Below the trowel, a levelling bar runs along the wall. One bracket on each side of the cabinet holds it, and the same bracket supports the foot of a hopper strut.

Positions are x from the cabinet's rear and z from the floor. The bracket lies against the cabinet's flat side, where two M6 nuts wait at (425, 296) and (490, 296). The bar's web has its back at x 643.5 and spans z 246 to 322, with edges turned back at top and bottom. The strut stands upright at x 362, its axis 24 mm out from the cabinet's side, and its foot reaches up to z 308. It presses down with 250 N.

Wet mortar runs over all of this. The trowel's lower edge, at about z 334, must stay clear. Order quantity is 600 a year.

Bar, bolts and strut all lie close to one plane, so a flat plate joins them without a bend. It is laser cut from 4 mm stainless 304, because mortar would soon get under paint here.

The strut governs. It stands 22 mm outside the plate's middle, so its 250 N twist the rear part with 5.5 N m. That part is 53 mm high, and the shear stress is 3 × 5,500/(53 × 4²) = 19 MPa. Its push also tips the bracket about the bolts: 250 N × 95 mm over their 65 mm spacing adds some 370 N to each, which is little for M6.

Toward the wall the plate narrows to 40 mm, from z 255 to 295. It fits between the bar's turned edges and stays 39 mm below the trowel. Its straight front edge butts on the web for welding. The two corners where the height changes have 20 mm radii.

The part in build123d (millimetres):

```python
"""Screed arm, the levelling bar's bracket.

Drawn lying flat: x runs from the cabinet's rear, y is the height above the floor, and z = 0 is the middle of the plate's thickness.
"""

from functools import cache
from build123d import *

Z = Vector(0, 0, 1)
CUT = Mode.SUBTRACT
CLEAR = {3: 3.4, 4: 4.5, 5: 5.5, 6: 6.6, 8: 9, 10: 11, 12: 13}
PAN = 1.5
CAB_D = 520
SCREED_BOLTS = ((425, 296), (490, 296))
COAT_X = 645
SCREED_ARM_T = 4
STRUT_X = 362
STRUT_FOOT = (221, 308)


def outline(*points):
    """A face through corners (x, y), or (x, y, radius) where rounded."""
    with BuildSketch() as face:
        Polygon(*[p[:2] for p in points], align=None)
        for x, y, r in [p for p in points if len(p) == 3]:
            fillet(face.vertices().sort_by_distance((x, y, 0))[0], r)
    return face.sketch


def raise_z(face, z0, z1, mode=Mode.ADD):
    extrude(Plane.XY.offset(z0) * face, z1 - z0, dir=Z, mode=mode)


def plate(face, t, mode=Mode.ADD):
    raise_z(face, -t / 2, t / 2, mode)


def rods(d, way, length, *starts, mode=Mode.ADD):
    with Locations(*[Plane(p, z_dir=way) for p in starts]):
        Cylinder(d / 2, length, align=(Align.CENTER, Align.CENTER, Align.MIN), mode=mode)


def bores(d, way, depth, *starts):
    rods(d, way, depth, *starts, mode=CUT)


def holes(d, *points, way=Z, reach=60):
    """Holes through all that lies within reach of the points."""
    bores(d, way, 2 * reach, *[Vector(p) - way * reach for p in points])


@cache
def make_screed_arm():
    top = STRUT_FOOT[1]
    with BuildPart() as part:
        plate(outline((STRUT_X - 14, top, 3), (STRUT_X - 14, 255, 3), (COAT_X - PAN, 255), (COAT_X - PAN, 295), (CAB_D + 30, 295, 20), (CAB_D, top, 20)), SCREED_ARM_T)
        holes(CLEAR[6], *SCREED_BOLTS)
    return part.part


result = make_screed_arm()
```
